In a drone's tail, this platform carries the socket that the battery plugs down into, and holds the sides of the tail cover. Positions are from the centreline and the middle of the cross beam below. Four M4 pillars support it: at 46 mm each side, 7 mm behind the beam's middle, and at 112 mm each side, 7 mm ahead. The socket's two M4 screws lie 35 mm each side and 37 mm ahead; its thick leads drop between them, up to 19 mm out and 44 mm ahead. The cover's M4 screws come in from the sides, 12 mm above the platform's underside, 13 mm ahead and 27 mm behind, where the cover's inner faces are 317 mm apart. Keep within 55 mm ahead, to clear the battery bay. The 8 kg pack may land with its whole weight, 80 N, on the socket. Yearly need: 1,500.

One flat part with four upright ears is a sheet job: 2 mm 5052-H32, laser cut, its tabs folded up, then anodised. This alloy takes the 2 mm inside bend without cracking, and there is no tool to pay for at 1,500 a year.

The socket overhangs the nearest pillars by 44 mm. Half the load on each side gives 40 N x 44 mm = 1.8 N m; over a strip 60 mm wide that is about 44 MPa.

A notch 48 mm wide and 24 mm deep in the front edge lets the leads drop straight down, and leaves 11 mm from its side to each socket screw.

The tabs are 20 mm wide and 19 mm high. Their outer faces stand 316 mm apart, half a millimetre inside the cover on each side. Each has a hole for a clinch nut, so the cover's screws go in from outside with nobody holding a nut.

CAD program (FreeCAD, mm):

```python
"""Tail deck. X = 0 is the centreline and Z = 0 the underside; Y grows toward the tail, and the cross beam's middle lies at Y = 263.1."""

from math import cos, radians, sqrt

import FreeCAD as App
import Part
from FreeCAD import Vector

CLEAR = 4.5  # clearance holes
CLINCH = 5.4

FRAME_PITCH = 11
ROOT_STATION = 268
PILLARS = [(-112, -7), (-46, 7), (46, 7), (112, -7)]
BEAM_Y = ROOT_STATION * cos(radians(FRAME_PITCH))
DECK_T, TAB_X, TAB_Z = 2, 158, 12
TABS = (250, 290)
SOCKET_Y = 226


def outline(corners, r=0):
    """A polygon with square corners, rounded by r or by a third number of their own."""
    points = [Vector(corner[0], corner[1], 0) for corner in corners]
    radii = [(*corner, r)[2] for corner in corners]
    bends = []
    for i, (p, radius) in enumerate(zip(points, radii)):
        u = (points[i - 1] - p).normalize()
        v = (points[(i + 1) % len(points)] - p).normalize()
        middle = p + (u + v) * (radius * (1 - 1 / sqrt(2)))
        bends.append((p + u * radius, middle, p + v * radius))
    edges = []
    for i, (start, middle, stop) in enumerate(bends):
        if radii[i]:
            edges.append(Part.Arc(start, middle, stop).toShape())
        edges.append(Part.LineSegment(stop, bends[(i + 1) % len(bends)][0]).toShape())
    return Part.Face(Part.Wire(edges))


def both_sides(half):
    """Corners for +x, completed by their mirror images."""
    return half + [(-x, *rest) for x, *rest in half[::-1]]


def holes(d, centres, start, end):
    return [Part.makeCylinder(d / 2, end - start, Vector(x, y, start)) for x, y in centres]


DECK_SPAN, DECK_HALF, TAB_W, TAB_H = (212, 318), 147, 20, 19
SOCKET_SCREWS = [(x, SOCKET_Y) for x in (-35, 35)]


def deck_outline():
    start, stop = DECK_SPAN
    notch = [(24, start + 24, 4), (24, start, 2)]  # for the battery socket's leads
    return outline(both_sides(notch + [(DECK_HALF, start), (DECK_HALF, stop)]), 3)


def make_tail_deck():
    plate = deck_outline().extrude(Vector(0, 0, DECK_T))

    tab = [(DECK_HALF - 1, 0), (TAB_X, 0, 2 * DECK_T), (TAB_X, TAB_H), (TAB_X - DECK_T, TAB_H), (TAB_X - DECK_T, DECK_T, DECK_T), (DECK_HALF - 1, DECK_T)]
    tabs = []
    for y in TABS:
        profile = outline(tab)
        profile.Placement = App.Placement(Vector(0, y + TAB_W / 2, 0), App.Rotation(Vector(1, 0, 0), 90))
        right = profile.extrude(Vector(0, -TAB_W, 0))
        tabs += [right, right.mirror(Vector(0, 0, 0), Vector(1, 0, 0))]
    plate = plate.multiFuse(tabs).removeSplitter()

    pillars = [(x, BEAM_Y + y) for x, y in PILLARS]
    cutters = holes(CLEAR, pillars + SOCKET_SCREWS, 0, DECK_T)
    for y in TABS:
        cutters.append(Part.makeCylinder(CLINCH / 2, 2 * TAB_X, Vector(-TAB_X, y, TAB_Z), Vector(1, 0, 0)))
    return plate.cut(cutters).removeSplitter()


result = make_tail_deck()
Part.show(result)
```
